At each rear corner of a slitting machine's stand, a leg joins the low rails to the top frame and carries a cabinet door. Heights count from the top of the low rails, whose corner is 40 mm square: the top frame's underside is at 341, the door's two hinges take countersunk M4 screws on the middle line of the leg's rear face at 45.5, 75.5, 265.5 and 295.5, and a 2 mm side sheet is welded to the front face, 4 to 6 from the outer side. If the stand rocks on two opposite corners, one leg bears half of 450 kg, 2.2 kN; the stand is powder coated after welding, before the doors are hung, and 80 legs are needed a year.

A leg that stands on a 40 mm corner is simplest as a sawn length of 40 × 40 × 3 square tube, 341 long, in S235 for welding. Its sides line up with the rails below. Strength doesn't set the wall: at a hinge hole about 413 mm² remain, and 2200 N / 413 mm² is 5 MPa.

The hinges decide the rest. Once both ends are welded shut, nobody can hold a nut inside, so the rear wall has four 6 mm holes for M4 blind rivet nuts. A countersink of 0.5 sinks each nut's head, and the hinge leaf lies flat on the leg.

The hinge holes are plugged during powder coating to keep them to size. That would leave the tube airtight in the oven, so a 4 mm vent goes through the front wall at mid height, on the middle line and clear of the side sheet.

The model, in OpenSCAD:

```openscad
// Rear leg. It stands on the low rails' mitre.
// Drawn lying down: the origin is in the leg's middle, the foot points to +x and the rear face to +z.
// The heights below count from the floor; SILL is the top of the low rails.

$fn = 96;
eps = 0.01;

function both(size, middle = 0) = [middle - size, middle + size];

RIVET_HOLE = 6;
RIVET_SINK = 0.5;
TUBE = 40;
TUBE_WALL = 3;
TUBE_R = 4;
VENT = 4;  // lets the air out of a tube that is welded shut
TABLE_Z = 560;
PLATE = 12;
PAD_T = 7;
FRAME_TOP = TABLE_Z - PLATE - PAD_T;
LEG_TOP = FRAME_TOP - TUBE;
CASTOR_H = 108;
LEG_FOOT = CASTOR_H + PLATE;
SILL = LEG_FOOT + TUBE;
DOOR_Z = (SILL + LEG_TOP) / 2;
HINGE_ZS = both(110, DOOR_Z);
HINGE_SCREWS = both(15);
LEG_HOLES = [for (z = HINGE_ZS) for (dz = HINGE_SCREWS) [DOOR_Z - z - dz, 0]];

module oblong(width, height, radius) {
    offset(r = radius)
        square([width - 2 * radius, height - 2 * radius], center = true);
}

// Cutters go down from z = 0.
module hole(diameter, depth) {
    translate([0, 0, -depth - eps])
        cylinder(d = diameter, h = depth + 2 * eps);
}

module lead_in(diameter, size = 0.5) {
    translate([0, 0, -size])
        cylinder(r1 = diameter / 2, r2 = diameter / 2 + size + eps, h = size + eps);
}

module rivet_nut_hole() {
    hole(RIVET_HOLE, TUBE_WALL);
    lead_in(RIVET_HOLE, RIVET_SINK);
}

// Along x.
module square_tube(length) {
    rotate([90, 0, 90])
        linear_extrude(height = length, center = true)
            difference() {
                oblong(TUBE, TUBE, TUBE_R);
                oblong(TUBE - 2 * TUBE_WALL, TUBE - 2 * TUBE_WALL, TUBE_R - TUBE_WALL);
            }
}

module leg() {
    difference() {
        square_tube(LEG_TOP - SILL);
        translate([0, 0, -TUBE / 2])
            rotate([180, 0, 0])
                hole(VENT, TUBE_WALL);
        // for the hinges
        for (p = LEG_HOLES)
            translate([p[0], p[1], TUBE / 2])
                rivet_nut_hole();
    }
}

leg();
```
